Job: keep the middle of a press bed from sagging at its front and rear edges. The bed is a 6 mm aluminium plate, screwed down only along two bearers 440 mm apart.

Datum is the top of the frame rail that runs across beneath each edge. The rail is 20 mm wide, with a 6 mm slot along its middle that takes M4 slot nuts; its lips are 1.6 mm thick. The plate's flat underside lies 20 mm above the rail, level with the bearers; it covers the rear rail's whole width, but begins 5 mm behind the front rail's front face. It has no holes here and is laid on last, so the support must already be fixed.

In the worst fault the pressing head puts 123 N on the bed; assume one support takes it all. Room along the rail is ample. Indoor, dry. Four pieces a year.

The support fills a fixed 20 mm gap and carries only compression, so a plain block does. It is milled from black acetal, 40 mm along the rail, 14 mm across and 20 mm high. The 14 mm stays within the rail's 20 mm width.

At the front the plate covers 12 mm of the block's width, which less the two 8 mm counterbores is about 380 mm². The foot bears on less: beside the rail's slot it has two strips of 4 by 40 mm, about 320 mm². Even with 123 N on one block, that gives about 0.4 MPa, which acetal bears easily.

The plate has no holes here, so the block is held from the rail alone. Two M4 screws, 16 mm apart, go down into slot nuts. Their counterbores are 9 mm deep, so the 4 mm heads end 5 mm below the top and cannot touch the plate. That leaves 11 mm under each head, and a 16 mm screw reaches 5 mm further, past the 1.6 mm lips into the nut. Corners are rounded to 2 mm.

The part in CadQuery (millimetres):

```python
"""Bed support."""

import cadquery as cq

CLEAR = {3: 3.4, 4: 4.5, 5: 5.5, 10: 10.5}
PROFILE = 20
SUPPORT = (40, 14, PROFILE)
SUPPORT_SINK = 9
BLOCK_PITCH, BLOCK_BORE = 16, 8
PAD_R = 2
size = SUPPORT
sink = SUPPORT_SINK

block = (
    cq.Workplane("XY")
    .box(*size, centered=(True, True, False))
    .edges("|Z")
    .fillet(PAD_R)
    .faces(">Z")
    .workplane(origin=(0, 0, size[2]))
    .rarray(BLOCK_PITCH, 1, 2, 1)
    .cboreHole(CLEAR[4], BLOCK_BORE, sink)
)

result = block
```
